Two small shock absorbers hang from one 6 mm bolt in the top of a robot's leg. While the bolt is pushed through, something has to hold their eyes in line, and afterwards keep them apart. That is this part's job; the bolt carries the load.

The leg is a steel channel, 54 mm wide inside with 6 mm corner radii. Measure from the inner face of its back and from the plate that closes its top. The bolt crosses 11.5 mm in front of the back and 10 mm below the plate. A weld runs round the inside of the top corner and needs 4 mm. The eyes are 11 mm across and 8 mm wide, centred 15 mm either side of the middle, and come in from the open front. The shocks hang with their lower ends leaning 14 degrees toward the open front, and swing about 5 degrees further that way; their 15 mm bodies start 7 mm below the bolt.

0 to 40 °C, dust. 600 are needed each year.

Nothing here carries the springs' force, and the shape has pockets, a cross bore and rounded corners. Printed PA12 gives all of that without a tool, which suits 600 a year.

The block fills the channel's top corner with 0.2 mm of play, so the channel itself places it. It is 53.6 mm wide and 14.3 mm high. The rear corners have 6 mm radii to match the bends, and the top edges at the back and sides are cut away 4 mm for the weld.

Two seats open to the front. Each is 8.4 mm wide and ends in a half round of 11.4 mm, so an eye pushed home stops with its hole on the bolt's line. The bolt's bore is 6.4 mm with chamfered mouths. The underside lies 4.5 mm below the bolt, and the seats break through it so the shocks can swing. The front ends 5.5 mm ahead of the bolt. At the full 19 degrees the front edge of a shock's body rises to about 4 mm below the bolt, but 9 mm ahead of it, so it passes in front of the block, whose lower front edge stays 0.9 mm clear of the body.

The part in build123d (millimetres):

```python
"""Shock saddle. Lies in the channel's upper corner. Its two seats hold the shocks' eyes in line with the bolt, and apart.
X points to the channel's open front and Z up. The inner face of the channel's back is at X = -78, the underside of its top plate at Z = 246, and its middle at Y = 0."""

from build123d import *

EDGE = 0.3  # the break on cut edges
LEG_WIDTH = 60
LEG_SHEET = 3
LEG_BACK_X = -81
LEG_RADIUS = 6
ARM_TOP_Z = 246
INNER_PIVOT_X = -66.5
SHOCK_TOP, SHOCK_Y = (INNER_PIVOT_X, 236), 15
SHOCK_BOLT_D = 6
EYE_WIDTH = 8
EYE_PLAY = 0.2
UPPER_EYE_D = 11
SADDLE_X, SADDLE_Z, SADDLE_PLAY, WELD_LEG = -61, 231.5, 0.2, 4  # the saddle's front and underside


def circles(points, diameter, plane=Plane.XY):
    with BuildSketch(plane) as pattern:
        with Locations(*points):
            Circle(diameter / 2)
    return pattern.sketch


def bore_mouths(piece, diameter, y):
    """The round edges of that size on the two faces at +-y."""
    return piece.edges().filter_by(GeomType.CIRCLE).filter_by(lambda e: abs(2 * e.radius - diameter) < 1e-3 and abs(abs(e.arc_center.Y) - y) < 1e-3)


back, half, top = LEG_BACK_X + LEG_SHEET, LEG_WIDTH / 2 - LEG_SHEET - SADDLE_PLAY, ARM_TOP_Z - SADDLE_PLAY
with BuildPart() as saddle:
    with BuildSketch(Plane.XY.offset(SADDLE_Z)) as outline:
        Polygon((back + SADDLE_PLAY, -half), (SADDLE_X, -half), (SADDLE_X, half), (back + SADDLE_PLAY, half), align=None)
        fillet(outline.vertices().group_by(Axis.X)[0], LEG_RADIUS)
    extrude(amount=top - SADDLE_Z)
    chamfer(saddle.edges().group_by(Axis.Z)[-1].filter_by(lambda e: e.center().X < SADDLE_X - 1), WELD_LEG)  # room for the weld
    for y in (-SHOCK_Y, SHOCK_Y):
        with BuildSketch(Plane.XZ.offset(y)):
            with Locations((SHOCK_TOP[0] + UPPER_EYE_D, SHOCK_TOP[1])):
                SlotCenterToCenter(2 * UPPER_EYE_D, UPPER_EYE_D + 2 * EYE_PLAY)
        extrude(amount=EYE_WIDTH / 2 + EYE_PLAY, both=True, mode=Mode.SUBTRACT)
    extrude(circles([SHOCK_TOP], SHOCK_BOLT_D + 2 * SADDLE_PLAY, Plane.XZ), LEG_WIDTH, both=True, mode=Mode.SUBTRACT)
    chamfer(bore_mouths(saddle, SHOCK_BOLT_D + 2 * SADDLE_PLAY, half), EDGE)

result = saddle.part
```
